- Countershaft of a drum motor's gearbox: a wheel drives one end, and teeth at the other end drive a geared rim.
- Datum: the toothed end.
- Rim: 72 internal teeth, module 1.5, 20 degrees, centre distance 35.25, present from -5 to 17. Ratio 2.88.
- A standing shaft of 28 lies on the rim's axis.
- Needle bearing for a 20 mm shaft, without an inner ring, at 24.5 to 40.5.
- Ball bearing 17 x 35 x 10 at 65 to 75; it locates the shaft.
- Wheel: bore 15, at 82 to 100, key 5 x 5 x 16.
- Torque 12 N m at 790 rpm, 48 N m at starting. Runs in oil.
- 2,000 a year.

The ratio gives 72 / 2.88 = 25 teeth. Their tips lie on 40.5 and pass the standing shaft by 1 mm.

The needles run directly on the shaft, so the surface must be hard. 16MnCr5 is turned, hobbed, case hardened, and ground on journal and seats. Making teeth and shaft in one piece avoids a joint at the most loaded end.

The teeth are 16 wide. At 12 N m they carry 640 N, and four times that at starting.

Diameters step down from the teeth, 20, 17, 15, so bearing and wheel slide on from the far end. The ball bearing sits between a shoulder and a circlip; a second circlip holds the wheel. Between the bearings the shaft is relieved to 19.4, which keeps grinding to the journal.

The keyed end is weakest. Counted as a 12 mm round, it sees 140 MPa of shear at starting, which the steel's core bears. Centre holes at both ends serve the grinding.

The model, in build123d:

```python
"""Output pinion."""

import math
from build123d import *

def C(size):
    return chamfer, size


def R(size):
    return fillet, size


BEARING_FIT = 0.012  # interference of ground bearing seats
PINION_BEARING = (17, 35, 10)  # 6003
NEEDLE_BEARING = (20, 26, 16)  # HK2016
SHAFT_CLIPS = {30: (1.5, 28.6, 1.6, 5, 3.5), 20: (1.2, 19, 1.3, 4, 2.6), 17: (1, 16.2, 1.1, 3.8, 2.3), 15: (1, 14.3, 1.1, 3.6, 2.2)}  # DIN 471
WHEEL_KEY = (5, 5, 16, 3, 2.3)
CENTRE_HOLE_L = 3  # 60 degrees
HOUSING_L = 36
PRESSURE_ANGLE, BACKLASH = 20, 0.08
OUTPUT_MODULE = 1.5
PINION_TEETH = 25
WHEEL_W = 14
WHEEL_HUB_L = 4
WHEEL_BORE = 15
PINION_W = 16
WHEEL_L = WHEEL_HUB_L + WHEEL_W


def pitch_d(module, teeth, helix=0):
    return module * teeth / math.cos(math.radians(helix))


PINION_D = OUTPUT_MODULE * (PINION_TEETH + 2)
GEARBOX_Z = 62
GEARBOX_BOSS_L = 56
NEEDLE_JOURNAL_D = NEEDLE_BEARING[0] - 0.006
NEEDLE_Z = GEARBOX_Z + 0.5
PINION_BEARING_Z = GEARBOX_Z + 41
PINION_Z, WHEEL_Z = HOUSING_L + 2, GEARBOX_Z + GEARBOX_BOSS_L + 2
PINION_SHOULDER, PINION_SEAT_D = PINION_BEARING_Z - PINION_Z, PINION_BEARING[0] + BEARING_FIT
PINION_JOURNAL_END, PINION_WHEEL_SEAT = NEEDLE_Z + NEEDLE_BEARING[2] + 3 - PINION_Z, WHEEL_Z - PINION_Z
PINION_L = PINION_WHEEL_SEAT + WHEEL_L + 3
PINION_SHANK = [(WHEEL_BORE, PINION_L, C(0.5)), (WHEEL_BORE, PINION_WHEEL_SEAT), (PINION_SEAT_D, PINION_WHEEL_SEAT, C(0.3)),
                (PINION_SEAT_D, PINION_SHOULDER), (NEEDLE_BEARING[0] - 0.6, PINION_SHOULDER), (NEEDLE_BEARING[0] - 0.6, PINION_JOURNAL_END + 1),
                (NEEDLE_JOURNAL_D, PINION_JOURNAL_END), (NEEDLE_JOURNAL_D, PINION_W, R(1.5)), (PINION_D, PINION_W)]


def half_section(corners):
    with BuildSketch(Plane.XZ) as section:
        Polygon(*[(d / 2, z) for d, z, *_ in corners], align=None)
        for d, z, (edge, size) in [corner for corner in corners if len(corner) == 3]:
            edge(section.vertices().sort_by_distance((d / 2, z))[0], size)
    return section.sketch.faces()[0]


def turned(corners):
    with BuildPart() as piece:
        revolve(half_section(corners), Axis.Z)
    return piece.part


def ring(bore, outside, start, length):
    return turned([(bore, start), (outside, start), (outside, start + length), (bore, start + length)])


def shaft_groove(seat, start):
    return ring(SHAFT_CLIPS[seat][1], seat + 1, start, SHAFT_CLIPS[seat][2])


def centre_hole(z, way):
    """Corners of a centre hole in an end face at z, from the axis outward."""
    return [(0, z + way * CENTRE_HOLE_L), (2 * CENTRE_HOLE_L * math.tan(math.radians(30)), z)]


def key_seat(key, shaft_d, z):
    """The floor of a keyway on the +x side of a shaft, with its length along the shaft."""
    return Plane((shaft_d / 2 - key[3], 0, z), (0, 0, 1), (1, 0, 0))


def shaft_keyway(key, shaft_d, z):
    with BuildPart() as keyway:
        with BuildSketch(key_seat(key, shaft_d, z)):
            SlotOverall(key[2], key[0])
        extrude(amount=key[1])
    return keyway.part


def tooth_outline(module, teeth, shift=0, helix=0, addendum=1, dedendum=1.25, backlash=BACKLASH):
    """The transverse section of involute teeth, with one tooth on +x."""
    pitch_r = pitch_d(module, teeth, helix) / 2
    angle = math.atan(math.tan(math.radians(PRESSURE_ANGLE)) / math.cos(math.radians(helix)))
    base_r, tip_r, root_r = pitch_r * math.cos(angle), pitch_r + module * (addendum + shift), pitch_r - module * (dedendum - shift)
    half_at_base = (math.pi / 2 + 2 * shift * math.tan(math.radians(PRESSURE_ANGLE))) / teeth - backlash / 2 / pitch_r + math.tan(angle) - angle

    def flank(r, side):
        roll = math.acos(min(1, base_r / r))
        return Vector(r, 0).rotate(Axis.Z, side * math.degrees(half_at_base - math.tan(roll) + roll))

    radii = [root_r + (tip_r - root_r) * i / 5 for i in range(6)]
    tooth = [Edge.make_spline([flank(r, -1) for r in radii]),
             Edge.make_three_point_arc(flank(tip_r, -1), (tip_r, 0), flank(tip_r, 1)),
             Edge.make_spline([flank(r, 1) for r in radii[::-1]]),
             Edge.make_line(flank(root_r, 1), flank(root_r, -1).rotate(Axis.Z, 360 / teeth))]
    return Face(Wire([edge.rotate(Axis.Z, 360 * i / teeth) for i in range(teeth) for edge in tooth]))


with BuildPart() as pinion:
    revolve(half_section([*centre_hole(PINION_L, -1), *PINION_SHANK[:-1], (PINION_D - 10, PINION_W), (PINION_D - 10, PINION_W - 1), (0, PINION_W - 1)]), Axis.Z)
    extrude(tooth_outline(OUTPUT_MODULE, PINION_TEETH), PINION_W, dir=(0, 0, 1))
    revolve(half_section([*centre_hole(0, 1), (0, 0)]), Axis.Z, mode=Mode.SUBTRACT)
    add(shaft_groove(PINION_BEARING[0], PINION_SHOULDER + PINION_BEARING[2]), mode=Mode.SUBTRACT)
    add(shaft_groove(WHEEL_BORE, PINION_WHEEL_SEAT + WHEEL_L), mode=Mode.SUBTRACT)
    add(shaft_keyway(WHEEL_KEY, WHEEL_BORE, PINION_WHEEL_SEAT + WHEEL_L / 2), mode=Mode.SUBTRACT)

result = pinion.part
```
